Two of these turn 72 degrees with the clamp lever of a thermal cycler's lid, one on each side; they must draw the lid down up to 3 mm on its seal, push a crossbar down 4 mm, and let the crossbar's springs hold the lever shut. With the lever clamped, and measured from the pivot (a 5.85 mm journal with 3.5 mm between shoulder and clip, shared with a wave washer), a 13 mm roller on the crossbar sits 17 mm above and pushes up with 137.5 N, a fixed 13 mm roller sits 25 mm below, and 2.9 mm lever screws pass at 48 and 68 mm forward, 19 and 18 mm up. A sprung 3 mm ball in the lid, 28 mm from the pivot and 6 degrees above forward, must hold the lever raised; a gutter lies 40 mm below the pivot, nothing is greased, and 6,000 are needed a year.

The rollers pull in opposite directions on one line through the pivot. I put a track for the upper one and a hook for the lower one in the same 3 mm plate, so the 137.5 N passes between them and hardly loads the pivot.

The 13.4 mm track brings its roller from 21 to 17 mm from the pivot. It reaches its nearest point 6 degrees before the end, so the springs then push the lever towards its stop.

The hook's face starts 34.6 mm from the pivot and closes to 31.6 mm over 55 degrees, which gives the 3 mm of draw. Its back, at 39 mm, clears the gutter.

Each roller bears on the plate's edge with 137.5 N / 3 mm = 46 N/mm and no grease, so the steel is C45, nickel plated. The outline is laser cut; track, hook face and pivot hole are then finished to size on a milling machine.

A 2 mm hole catches the ball. It goes right through, so one part fits both sides.

The model, in CadQuery:

```python
"""Cam."""

import math
import cadquery as cq

BLOCK_Y = 105
PIVOT, LEVER_UP = (BLOCK_Y, 179), 72
CAM_T = 3
PIN_D = 6
CAM_R, STROKE, PAST_CENTRE, HOOK_R = 21, 4, 6, 25
ROLLER_D = 13
HOOK_FACE, HOOK_BACK, TRACK_W = HOOK_R + ROLLER_D / 2 + 0.1, 39, ROLLER_D + 0.4
HOOK_TIP, HOOK_END, HOOK_DRAW, HOOK_RAMP = -79 - LEVER_UP, -88, 3, 55
DETENT_R = 28
DETENT_ANGLE = 6
DETENT_D = 2
LEVER_SCREWS = (153, 198), (173, 197)
CAM_HOLES = [(y - PIVOT[0], z - PIVOT[1]) for y, z in LEVER_SCREWS]


def sin(angle):
    return math.sin(math.radians(angle))


def cos(angle):
    return math.cos(math.radians(angle))


def polar(r, angle, about=(0, 0)):
    return about[0] + r * cos(angle), about[1] + r * sin(angle)


def discs(d, at=((0, 0),)):
    return cq.Workplane("XY").pushPoints(at).circle(d / 2).extrude(CAM_T)


DETENT_HOLE = polar(DETENT_R, DETENT_ANGLE - LEVER_UP)


def cam_track():
    """The bar's path in the cam: an eccentric arc that passes its dead centre before the clamped stop."""
    low, swing = CAM_R - STROKE, LEVER_UP - PAST_CENTRE
    throw = (CAM_R**2 - low**2) / (2 * (low - CAM_R * cos(swing)))
    radius = lambda a: math.sqrt((low + throw) ** 2 - (throw * sin(a)) ** 2) - throw * cos(a)
    return [polar(radius(a) - (TRACK_W - ROLLER_D) / 2, 90 - PAST_CENTRE - a) for a in (swing, swing / 2, -PAST_CENTRE)]


def track_slot():
    """The track's full width along its path, with round ends."""
    start, mid, end = [cq.Vector(x, y, 0) for x, y in cam_track()]
    path = cq.Edge.makeThreePointArc(start, mid, end)
    centre, half = path.arcCenter(), TRACK_W / 2
    side = lambda p, d: p + (p - centre).normalized() * d
    first = side(start, half)
    return (
        cq.Workplane("XY")
        .moveTo(first.x, first.y)
        .threePointArc(side(mid, half), side(end, half))
        .threePointArc(end + path.tangentAt(1) * half, side(end, -half))
        .threePointArc(side(mid, -half), side(start, -half))
        .threePointArc(start - path.tangentAt(0) * half, first)
        .close()
        .extrude(CAM_T)
    )


def hook_ramp(radius):
    """From the hook's tip inward: it draws the cover down on its seal."""
    return [polar(radius + HOOK_DRAW * (1 - u), HOOK_TIP + HOOK_RAMP * u) for u in (0, 0.5, 1)]


def cam():
    """About its pivot. The hook passes under the catch roller; the track draws the bar's roller down."""
    tip, inner, outer, edge = HOOK_TIP, HOOK_R - ROLLER_D / 2 - 0.5, HOOK_FACE, DETENT_R + 2
    ramp = hook_ramp(outer)
    hook_middle = polar((inner + outer) / 2, HOOK_END)
    body = (
        cq.Workplane("XY")
        .moveTo(*polar(inner, 170))
        .lineTo(-11, 24)
        .lineTo(-6, 27.5)
        .lineTo(20, 27.5)
        .lineTo(72, 21.5)
        .lineTo(72, 13.5)
        .lineTo(56, 10.5)
        .lineTo(40, 2.5)
        .lineTo(*polar(edge, -18))
        .threePointArc(polar(edge, -26.5), polar(edge, -35))
        .lineTo(*polar(HOOK_BACK, -62))
        .threePointArc(polar(HOOK_BACK, (tip + 3 - 62) / 2), polar(HOOK_BACK, tip + 3))
        .lineTo(*polar(HOOK_BACK - 1.5, tip))
        .lineTo(*ramp[0])
        .threePointArc(ramp[1], ramp[2])
        .threePointArc(polar(outer, (tip + HOOK_RAMP + HOOK_END) / 2), polar(outer, HOOK_END))
        .threePointArc(polar((outer - inner) / 2, HOOK_END + 90, hook_middle), polar(inner, HOOK_END))
        .threePointArc(polar(inner - 0.5, -160), polar(inner, 170))
        .close()
        .extrude(CAM_T)
    )
    return body.cut(track_slot()).cut(discs(PIN_D)).cut(discs(3.1, CAM_HOLES))


result = cam().cut(discs(DETENT_D, [DETENT_HOLE]))
```
